Behind the plastic front of a server drive tray, something must close the opening against radio noise, let cooling air through and earth the tray to its surroundings. Datum: the centre of the front's back plane, at the underside, in mm. The front has a seat on its roof, 15.8 up, 67.8 wide and 11.3 deep, and a groove underneath from 4.3 to 5.8 ahead, 0.8 deep. Pegs of 2 stand at 31.6 left, 4 up, and 31.6 right, 12.2 up. Screws of 2.2 clamp 0.8 steel rails behind it at 22 left, 4 up; 31.6 left, 12.2 up; and 26.4 right at both heights. Two optical fibres of 0.5 run from behind into funnels in the front's back, 1.2 wide and 1.7 high, at 25.3 and 27.6 left, 2.65 up. The rails' outer faces are 36.3 out, with windows 2.6 to 9 behind, 3.4 high, at 4.3 and 11.3 up. Bay walls are 36.8 to 37 out, the surface above 18.8 to 19.2 up. Air holes: 5 across at most. Contacts: 8 apart at most along each side. 200,000 a year.

One strip does all three jobs: hard 301 stainless, 0.1 mm thick, from a progressive die. The back plate has 40 vents of 3.4 x 3.65 mm, 4.99 mm across the diagonal, with 0.4 mm webs.

The top leaf lies on the roof and folds back into 16 arched fingers at a 4.3 mm pitch. They crest at 19.56 mm, so the surface above presses them down by up to 0.76 mm. Over 9.2 mm that means about 260 MPa, far from a set. One unbroken tie bar joins their ends, so no single finger can snag, and its edge turns down as a lead-in.

Two fingers at each side, 7 mm apart, swell to 37.3 mm to reach the bay's walls, by only 0.3 mm in the widest bay, then dip through the rails' windows, where their tips are protected. The short lower leaf springs into the groove and holds the shield until the screws go in. The upper corners have no contact of their own.

The model, in CadQuery:

```python
"""EMI shield."""

import math

import cadquery as cq

HEIGHT = 16.2
MID = HEIGHT / 2
LEFT, RIGHT = 1, -1
PLAY = 0.2
DRIVE_GAP, DIMPLE_H = 70.1, 0.45
RAIL_IN = DRIVE_GAP / 2 + DIMPLE_H
SCREW_HOLE_D = 2.4
LOW_Z = MID - 4.1
HIGH_Z = MID + 4.1
TAB_SCREW_Y, FOOT_SCREW_Y = {LEFT: 31.6, RIGHT: 26.4}, {LEFT: 22, RIGHT: 26.4}
SCREW_PLACES = [(side * y[side], z) for side in (LEFT, RIGHT) for y, z in ((FOOT_SCREW_Y, LOW_Z), (TAB_SCREW_Y, HIGH_Z))]
PEG_Y = 31.6
PEG_Z = {LEFT: LOW_Z, RIGHT: HIGH_Z}
PEG_PLACES = [(side * PEG_Y, z) for side, z in PEG_Z.items()]
SHIELD_T, SHIELD_R, CREST_R = 0.1, 0.4, 1.5
FINGERS, FINGER_PITCH, SLOT_ROOT, SLOT_TIP = 16, 4.3, 1.4, 2.2
SHIELD_HALF = (FINGERS * FINGER_PITCH - SLOT_ROOT) / 2
FOLD_X, FOLD_H, NOTCH_X, TIE_X = -11, 0.9, -10, 1.6
SLOT_X = -10.5  # the fold's upper bend runs on between notches and slots
CREST, TIE_BEND = (-1.8, 19.6), (2.6, 17.9)
LEAD_IN = (4.5, HEIGHT - PLAY)  # the tie bar's edge runs on down to below the bezel's top
SEAT_TOP = HEIGHT - 0.4
HOOK = [(-5.5, 0.6), (-4.5, SHIELD_T / 2)]
SHIELD_LINE = [*HOOK, (SHIELD_T / 2, SHIELD_T / 2), (SHIELD_T / 2, SEAT_TOP + SHIELD_T / 2), (FOLD_X, SEAT_TOP + SHIELD_T / 2),
               (FOLD_X, SEAT_TOP + SHIELD_T / 2 + FOLD_H), CREST, TIE_BEND, LEAD_IN]
SHIELD_RADII = [SHIELD_R] * 5 + [CREST_R, SHIELD_R]
SIDE_FINGERS_Z, SIDE_FINGER_W, SIDE_TIP_R = (4.3, 11.3), 2.8, 1.2
SIDE_LINE = [(SHIELD_T / 2, SHIELD_HALF), (SHIELD_T / 2, 36.4), (4.2, 37.5), (8.6, RAIL_IN - SHIELD_T), (12, RAIL_IN - SHIELD_T)]
SIDE_RADII = [0.8, 4, 1.5]
VENT_W, VENT_H, VENT_WEB, VENT_Y = 3.4, 3.65, 0.4, 27.3
VENT_COLUMNS = {1: range(14), 0: range(15), -1: range(3, 14)}  # of the upper, middle and lower row
VENTS = [(VENT_Y - (VENT_W + VENT_WEB) * i, MID + (VENT_H + VENT_WEB) * row) for row, columns in VENT_COLUMNS.items() for i in columns]
LIGHTS_Y = (25.3, 27.6)
FUNNEL_H = 1.7
FUNNEL_Z = 2.65


def left_side(line, radii, thickness):
    """The left side of a strip along line: its start, its bends as three-point arcs, and its end."""
    half = thickness / 2
    points = [cq.Vector(*p) for p in line]
    ways = [(b - a).normalized() for a, b in zip(points, points[1:])]
    normals = [cq.Vector(-way.y, way.x) for way in ways]
    arcs = []
    for i, r in enumerate(radii):
        way_in, way_out = ways[i], ways[i + 1]
        n_in, n_out = normals[i], normals[i + 1]
        corner = points[i + 1] + (n_in + n_out) * (half / (1 + n_in.dot(n_out)))
        radius = r if way_in.cross(way_out).z > 0 else r + thickness
        half_turn = way_in.getAngle(way_out) / 2
        setback = radius * math.tan(half_turn)
        middle = corner + (way_out - way_in).normalized() * (radius / math.cos(half_turn) - radius)
        arcs.append((corner - way_in * setback, middle, corner + way_out * setback))
    return points[0] + normals[0] * half, arcs, points[-1] + normals[-1] * half


def strip(plane, line, radii, thickness):
    """The section of a strip whose middle follows line, with these inner radii at its bends."""
    start, arcs, end = left_side(line, radii, thickness)
    back_start, back_arcs, back_end = left_side(line[::-1], radii[::-1], thickness)
    section = cq.Workplane(plane).moveTo(start.x, start.y)
    for a, middle, b in arcs:
        section = section.lineTo(a.x, a.y).threePointArc(middle, b)
    section = section.lineTo(end.x, end.y).lineTo(back_start.x, back_start.y)
    for a, middle, b in back_arcs:
        section = section.lineTo(a.x, a.y).threePointArc(middle, b)
    return section.lineTo(back_end.x, back_end.y).close()


shield = strip("XZ", SHIELD_LINE, SHIELD_RADII, SHIELD_T).extrude(SHIELD_HALF, both=True)

# slots between the tapered fingers end at the tie bar; the fold is notched in line with them
slot_line = [(SLOT_X, SLOT_ROOT), (CREST[0], SLOT_TIP), (TIE_X, SLOT_TIP)]
slot = (
    cq.Workplane("XY", origin=(0, 0, SEAT_TOP + FOLD_H / 2))
    .polyline([(x, w / 2) for x, w in slot_line] + [(x, -w / 2) for x, w in slot_line[::-1]])
    .close()
    .extrude(CREST[1] - SEAT_TOP)
    .val()
)
slots = cq.Workplane("XY").rarray(1, FINGER_PITCH, 1, FINGERS - 1).eachpoint(lambda place: slot.moved(place))
notches = (
    cq.Workplane("XY", origin=((FOLD_X - 1 + NOTCH_X) / 2, 0, MID))
    .rarray(1, FINGER_PITCH, 1, FINGERS - 1)
    .rect(NOTCH_X - (FOLD_X - 1), SLOT_ROOT)
    .extrude(SEAT_TOP + SHIELD_T + SHIELD_R - MID)
)
shield = shield.cut(slots).cut(notches)

openings = (
    cq.Workplane("YZ")
    .pushPoints(VENTS)
    .rect(VENT_W, VENT_H)
    .pushPoints(SCREW_PLACES + PEG_PLACES)
    .circle(SCREW_HOLE_D / 2)
    .pushPoints([(y, FUNNEL_Z) for y in LIGHTS_Y])
    .circle(FUNNEL_H / 2)
    .extrude(SHIELD_T)
)
shield = shield.cut(openings)

finger = (
    strip("XY", SIDE_LINE, SIDE_RADII, SHIELD_T)
    .extrude(SIDE_FINGER_W / 2, both=True)
    .edges("|Y and >X")
    .fillet(SIDE_TIP_R)
)
for z in SIDE_FINGERS_Z:
    for turn in (0, 180):
        shield = shield.union(finger.rotate((0, 0, 0), (1, 0, 0), turn).translate((0, 0, z)))

result = shield
```
